A servo motor sticks 124 mm out of the rear of a machine stand and must be kept clear of chips, splashes and knocks. Measured from the stand's top edge, the motor's axis lies 135 mm down and its body is 130 mm square; the opening round it is 250 mm wide and ends 261 mm down. The cover is held by two M6 threads in the stand's top, 20 mm in from the rear face, and two in the rear face, 422 mm down, each pair 200 mm apart. An eye bolt with a 30 mm collar stands in the top, 36.5 mm in from the rear face and 150 mm to one side of the middle. The cover's side cheeks are separate pieces welded on, and 50 covers are made a year.

One strip of 2 mm DC01, 350 mm wide, makes lip, back, sloping underside and foot. Three bends on the press brake replace a box of separate panels, and only the cheeks remain to be welded.

The back stands 135 mm out, which leaves 9 mm behind the motor. It drops straight for 222 mm, past the motor's underside at 200 mm, then slopes back to the stand at 36° from the vertical. That closes the hood below the opening and leaves no flat floor where chips could lie.

The lip on top is narrowed to 230 mm, just enough for its two screws, and so passes the eye bolt's collar with 20 mm to spare; at full width it would run into it. Lip and foot have 7 mm holes for M6, which gives a welded sheet piece some play. It is powder-coated after welding.

The model, in build123d:

```python
"""Hood. Its back lies on z = 0, with z toward the stand and x down from the hood's own top edge, 2 above the stand's."""

from math import radians, sin, tan
from build123d import *

STOCK_SHEET = 8
HOOD_W, HOOD_OUT, HOOD_BACK, HOOD_SLOPE, HOOD_BOLTS = 350, 135, 222, 36, 200
SHEET = 2
WAYS = {"+X": (1, 0, 0), "-X": (-1, 0, 0), "+Y": (0, 1, 0), "-Y": (0, -1, 0), "+Z": (0, 0, 1), "-Z": (0, 0, -1)}


def on(way, x=0, y=0, z=0):
    """A plane through a point that looks along an axis. Sketches on +X read (y, z), on -Y (x, z), on +Z (x, y)."""
    return Plane((x, y, z), (0, 1, 0) if way[1] == "X" else (1, 0, 0), WAYS[way])


def at(plane, u=0, v=0, w=0, turn=0):
    """The plane shifted along its own axes and turned about its normal."""
    return Plane(plane.location * Pos(u, v, w) * Rot(0, 0, turn))


def pair(plane, w=0, h=0):
    return [at(plane, s * w / 2, s * h / 2) for s in (-1, 1)]


TOP = on("+Z")


def disc(d, u=0, v=0):
    with BuildSketch() as s:
        with Locations((u, v)):
            Circle(d / 2)
    return s.sketch


def oblong(w, h, r=0, u=0, v=0, bevel=0):
    with BuildSketch() as s:
        with Locations((u, v)):
            RectangleRounded(w, h, r) if r else Rectangle(w, h)
        if bevel:
            chamfer(s.vertices(), bevel)
    return s.sketch


def pierced(sketch, places, d):
    return sketch - [disc(d, p.origin.X, p.origin.Y) for p in places]


FEATURES = []


def listed(kind, **sizes):
    FEATURES.append(dict(kind=kind, **sizes))


def bend_radius(t):
    return 1.5 * t


def allowance(t, angle):
    return radians(abs(angle)) * (bend_radius(t) + 0.43 * t)


def setback(t, angle=90):
    """From a bend's outside corner back to its line in the flat."""
    return (bend_radius(t) + t) * tan(radians(abs(angle)) / 2) - allowance(t, angle) / 2


def folded(sketch, t, *bends):
    """Sheet on z = 0. A bend is (way to its flange, distance of its line from the origin, angle); outer ones come first."""
    listed("flat", face=sketch.face(), t=t, bends=bends)
    rest, done, up = Solid.extrude(sketch.face(), (0, 0, t)), [], Vector(0, 0, 1)
    for way, distance, angle in bends:
        out, arc = Vector(WAYS[way]), allowance(t, angle)
        near, far = (Plane(out * (distance + s * arc / 2), z_dir=out) for s in (-1, 1))
        done.append((way, rest.split(far, Keep.TOP)))
        rest = rest.split(near, Keep.BOTTOM)
        axis = Axis(near.origin + up * (t + bend_radius(t) if angle > 0 else -bend_radius(t)), out.cross(up) * angle)
        done = [(w, s.translate(-out * arc).rotate(axis, abs(angle)) if w == way else s) for w, s in done]
        done += [(way, Solid.revolve(f, abs(angle), axis)) for f in rest.faces() if abs((f.center() - near.origin).dot(out)) < 1e-4]
    add([rest, *(s for _, s in done)])


slope = HOOD_OUT / sin(radians(HOOD_SLOPE))
knee = HOOD_BACK - setback(SHEET, HOOD_SLOPE)
heel = knee + slope - 2 * setback(SHEET, HOOD_SLOPE) + SHEET * tan(radians(HOOD_SLOPE / 2)) - SHEET / sin(radians(HOOD_SLOPE))
lip = 2 * setback(SHEET) - HOOD_OUT - STOCK_SHEET - 12
low = heel + 16 - setback(SHEET, HOOD_SLOPE) + SHEET / sin(radians(HOOD_SLOPE))
with BuildPart() as p:
    sheet = oblong(low - lip - 6, HOOD_W, 0, (low + lip) / 2 + 15) + oblong(40, HOOD_BOLTS + 30, 4, lip + 10)
    folded(pierced(sheet, pair(at(TOP, lip), 0, HOOD_BOLTS) + pair(at(TOP, low), 0, HOOD_BOLTS), 7), SHEET,
           ("+X", heel, -HOOD_SLOPE), ("+X", knee, HOOD_SLOPE), ("-X", -setback(SHEET), 90))

result = p.part
```
